The elbow of a hand-guided manipulator is locked by a disc brake, and the same disc carries the block that ends the elbow's swing. Design the disc. Radii are from the elbow's axis.

1. It fastens under a steel housing whose end face is a ring from 95 to 140 mm across.
2. The caliper takes a 6 mm disc, brakes with 3.6 kN, and its pads cover radii 92 to 102.
3. A stop block under the disc fills radii 58 to 88. At the end of a swing it takes 12 kN at radius 80.
4. A buffer passes 2 mm below the disc, between radii 45 and 115.
5. The spindle below has a flange 110 mm across. The disc must come off with the spindle in place.
6. The air is damp at times, and the brake may stand for days.
7. 40 a year.

Rust on a standing brake would change its grip, so the disc is stainless 420. Plate of 420 comes soft, and it resists rust well only when hardened. Nor is it sure to be flat enough to run between the pads, and laser and hardening warp it further. So the disc is laser-cut from 8 mm plate, countersunk to suit the finished faces, hardened, tempered at 250 °C, and then ground on both faces to 6 mm.

The outside is 210 mm, which leaves 3 mm beyond the pads. The brake then holds 3.6 kN × 97 mm = 350 N m. The bore is 112 mm, so the disc passes over the 110 mm flange.

Four M6 screws on a 127 mm circle hold it to the housing. A blow on the stop block puts 12 kN and 12 kN × 80 mm = 960 N m on them. That is 3.0 and 3.8 kN a screw, which add up to 6.3 kN at the worst one. Their heads are countersunk from below because the buffer passes 2 mm away. Two M8 screws hold the block from above. They are countersunk too, since their heads reach the housing's edge.

The part in CadQuery (millimetres):

```python
"""Elbow disc."""

import cadquery as cq

DISC_T = 6
KNEE_DISC_R = 105
CLEARANCE = {6: 6.6, 8: 9}


def drill(places, d):
    """Clearance holes, countersunk for countersunk heads."""
    return places.cskHole(CLEARANCE[d], 2.24 * d + 0.1, 90)


part = cq.Workplane("XY").circle(KNEE_DISC_R).circle(112 / 2).extrude(DISC_T / 2, both=True)
part = drill(part.faces("<Z").workplane().polarArray(127 / 2, 45, 360, 4), 6)
part = drill(part.faces(">Z").workplane().pushPoints([(78, y) for y in (-10, 10)]), 8)

result = part
```
